- Holds the lower eye of a shock absorber on the wheel carrier of a hospital robot.
- Datum: the carrier's flat top face, directly above the wheel axle; y runs aft.
- The carrier is an aluminium bar 50 mm wide. Its top is free from y -162 to y +32. The axle's slot, 20 mm wide, lies 11.5 mm below the face at y 0. Elsewhere near the axle the bar is 28 mm deep.
- Shock eye: 18 mm across, 24 mm wide, for an M8 bolt. Its centre is at y -20.7, 17 mm above the face, on the carrier's middle line.
- The shock rises forward at 30° to the level. Its spring seat, 32 mm across, begins 17 mm from the eye's centre.
- Load: the spring gives 275 N at rest, 495 N at full stroke, pushing down and aft; the eye turns a few degrees. The shock's oil damper adds 20 N for each mm/s of stroke speed, against the motion either way, and a rubber buffer in the shock ends the wheel's rise.
- The laden robot weighs 200 kg. About the carrier's pivot the wheel's lever is 200 mm, the shock's 126 mm.
- Damp and floor dirt.
- 300 a year.

A folded channel gives two ears and a base in one piece, so there is nothing to weld. It is 3 mm S235, laser cut, with both ears drilled in line after folding. It is then painted against the damp, with the bolt's two holes masked. The inside is 24.5 mm wide, leaving 0.25 mm each side of the eye, or about 0.17 mm with a coat of 0.08 mm on each ear. At 495 N the bolt bears on the ears with 495 / (2 × 3 × 8) = 10 MPa. In a jolt the damper and the buffer add to that, but they pass on only what the wheel takes up. With the whole laden robot on this one wheel, the shock pushes with 200 × 9.81 × 200 / 126 = 3114 N, and the bolt bears with 3114 / 48 = 65 MPa. The steel's yield point of 235 MPa allows a jolt of 3.6 times that.

A screw in the middle would run into the axle's slot. Two M6 screws therefore sit 20.7 mm ahead of and behind the axle, where the bar is deep enough for the thread. The front one lies right under the eye, and its button head still clears it by 1.7 mm.

The base is 63.5 mm long and ends just short of the carrier's end. The ears reach 11 mm beyond the eye's centre. Their R5 corners leave nearly 4 mm to the spring seat, where square ones would leave 2.

CAD program (CadQuery, mm):

```python
"""Shock bracket."""

from math import sqrt
import cadquery as cq

WALL = 3
SIDES = (1, -1)
DECK_Z1 = 210
PLATE_T = 5
PLATE_Z1 = DECK_Z1 - WALL
PLATE_Z0 = PLATE_Z1 - PLATE_T
CROSS_BAR = (30, 8)
CROSS_BAR_Y = -116
PIVOT_Z = 80
CARRIER_W = 50
SHOCK_L = 110
SHOCK_EYE = (18, 8.1, 24)
CLEVIS_W, CLEVIS_T, CLEVIS_EYE, CLEVIS_EDGE = 30.5, 3, 17, 11
SHOCK_TOP = cq.Vector(0, CROSS_BAR_Y, PLATE_Z0 - CROSS_BAR[1] - CLEVIS_EYE)
SHOCK_RISE = SHOCK_TOP.z - PIVOT_Z - CARRIER_W / 2 - CLEVIS_EYE
SHOCK_FOOT = SHOCK_TOP + cq.Vector(0, sqrt(SHOCK_L**2 - SHOCK_RISE**2), -SHOCK_RISE)

CLEAR = {3: 3.4, 4: 4.5, 5: 5.5, 6: 6.6, 8: 9}  # ISO 273 medium


def channel(width, rim, thickness, radius, length):
    """A U along y whose back lies on z = 0, with the given radius inside its bends."""
    inside = (
        cq.Workplane("XY", origin=(0, 0, thickness))
        .box(width - 2 * thickness, length, rim - thickness, centered=(True, True, False))
        .edges("|Y and <Z")
        .fillet(radius)
    )
    return (
        cq.Workplane("XY")
        .box(width, length, rim, centered=(True, True, False))
        .edges("|Y and <Z")
        .fillet(radius + thickness)
        .cut(inside)
    )


CLEVIS_SCREWS = [(0, s * SHOCK_FOOT.y) for s in SIDES]

eye_y = SHOCK_FOOT.y

fork = (
    channel(CLEVIS_W, CLEVIS_EYE + CLEVIS_EDGE, CLEVIS_T, CLEVIS_T, 2 * (abs(eye_y) + CLEVIS_EDGE))
    .edges("|X and >Z")
    .fillet(5)
)
fork = (
    fork.copyWorkplane(cq.Workplane("YZ", origin=(-CLEVIS_W / 2, eye_y, CLEVIS_EYE)))
    .circle(SHOCK_EYE[1] / 2)
    .cutBlind(CLEVIS_W)
)
fork = (
    fork.copyWorkplane(cq.Workplane("XY"))
    .pushPoints(CLEVIS_SCREWS)
    .circle(CLEAR[6] / 2)
    .cutBlind(CLEVIS_T)
)

result = fork
```
